In a pneumatic swivel drive, two of these double-ended pistons slide in opposite directions and turn a pinion between them. Datum: piston axis x, middle x = 0, pinion toward −y.

- Bore: 25 mm, 10 bar on either end, 491 N.
- Pinion: 25 teeth, module 0.7, 20°, 18.9 mm across, axis 16.2 mm away. At mid-swing one of its teeth points along x.
- Travel: ±13.75 mm, up to ±15.3 mm when adjusted. End faces of the caps stand 51 mm from the pinion axis.
- Stop: a shock absorber meets each piston's −x end face, stroke 12 mm, up to 20 J; its body is the hard stop.
- One design should serve both sides.
- Seals 25 × 19 × 2.5 and guide bands 25 × 22 × 4, one of each at both ends.
- Magnet 4 × 3 × 6 mm, poled along x, facing switches on the +y side; it must not touch the bore.
- Greased, −10 to +60 °C.
- 2,400 a year.

One piece for both sides halves the part numbers. A quarter turn of a 25-tooth pinion is 6.25 teeth, so I set the gaps a quarter pitch off the middle, and the second rack is the first one turned over.

Stainless 420 resists condensed water and can be hardened. The rack is turned from bar to 24.7 mm, notched and toothed; then the teeth are induction hardened. The guide bands run on the bore, and the steel stays 0.15 mm off it.

It is 71 mm long, so at the furthest setting it stops 0.2 mm short of the cap. The notch is 49 mm long and keeps the piston lands 0.5 mm clear of the pinion there. Nineteen gaps reach at least 19 mm each way, past the 15.3 mm of travel. The tooth face is 18.6 mm wide, which spreads 491 N to 26 N/mm. Braking loads it more: 20 J over 12 mm is 1,667 N even if the force is constant. At 10 bar the air on this piston supplies 491 N of that, but if the air is low or vented while the load still swings, the teeth carry nearly all of it, 90 N/mm. All on the tip of one tooth, 1.58 mm high and 1.7 mm thick at its root, that is about 295 MPa in bending, which hardened 420 carries with ease.

This steel is magnetic and would short-circuit a buried magnet. The magnet therefore stands on an 18 mm flat, in a seat 0.5 mm deep, its corners 0.6 mm from the bore.

CAD program (build123d, mm):

```python
"""Piston rack."""

from math import pi, radians, tan
from build123d import *

BORE_Y = 16.2
MODULE, TEETH, PRESSURE_ANGLE, BACKLASH = 0.7, 25, 20, 0.04
PITCH_R, TOOTH_PITCH = MODULE * TEETH / 2, pi * MODULE
RACK_L, RACK_D, RACK_END_EDGE, NOTCH_L, NOTCH_R = 71, 24.7, 0.5, 49, 0.76
RACK_PITCH_Y = PITCH_R - BORE_Y
RACK_GAPS = [(k + 0.25) * TOOTH_PITCH for k in range(-9, 10)]  # a quarter pitch off centre, so that one rack serves both sides
BAND_X, BAND_GROOVE_W, BAND_GROOVE_D = 27.7, 4, 22
SEAL_X, SEAL_GROOVE_W, SEAL_GROOVE_D = 32.6, 3, 19
MAGNET = (4, 3, 6)  # poled along the stroke, as the switches need it
MAGNET_FLAT_Y, MAGNET_FLAT_L, MAGNET_SEAT, MAGNET_SEAT_L, MAGNET_SEAT_R = 9, 18, 0.5, 10, 1.6  # it stands free on a flat, where the rack's steel doesn't shunt it


def half_section(outline):
    """The half section of a round piece from its (diameter, z) corners."""
    with BuildSketch(Plane.XZ) as section:
        Polygon(*[(d / 2, z) for d, z in outline], align=None)
    return section.sketch


def groove(outside, d, middle, width):
    return [(outside, middle - width / 2), (d, middle - width / 2), (d, middle + width / 2), (outside, middle + width / 2)]


def magnet_seat():
    with BuildSketch() as section:
        RectangleRounded(MAGNET[0] + 0.1, MAGNET_SEAT_L, MAGNET_SEAT_R)
    return section.sketch


end = RACK_L / 2
half = [*groove(RACK_D, BAND_GROOVE_D, BAND_X, BAND_GROOVE_W), *groove(RACK_D, SEAL_GROOVE_D, SEAL_X, SEAL_GROOVE_W), (RACK_D, end - RACK_END_EDGE), (RACK_D - 2 * RACK_END_EDGE, end), (0, end)]
tip, root = RACK_PITCH_Y - MODULE, RACK_PITCH_Y + 1.25 * MODULE
wide, narrow = ((TOOTH_PITCH / 2 + BACKLASH) / 2 + (RACK_PITCH_Y - y) * tan(radians(PRESSURE_ANGLE)) for y in (tip, root))
with BuildPart() as rack:
    revolve(Rot(0, 90, 0) * half_section([(d, -x) for d, x in reversed(half)] + half), Axis.X)
    with BuildSketch():
        with Locations((0, tip)):
            RectangleRounded(NOTCH_L, RACK_D, NOTCH_R, align=(Align.CENTER, Align.MAX))
        with Locations((0, MAGNET_FLAT_Y)):
            RectangleRounded(MAGNET_FLAT_L, RACK_D, NOTCH_R, align=(Align.CENTER, Align.MIN))
        with Locations([(x, 0) for x in RACK_GAPS]):
            Polygon((-wide, tip), (wide, tip), (narrow, root), (-narrow, root), align=None)
    extrude(amount=RACK_D, both=True, mode=Mode.SUBTRACT)
    extrude(Plane.XZ.offset(-MAGNET_FLAT_Y) * magnet_seat(), MAGNET_SEAT, dir=(0, -1, 0), mode=Mode.SUBTRACT)

result = rack.part
```
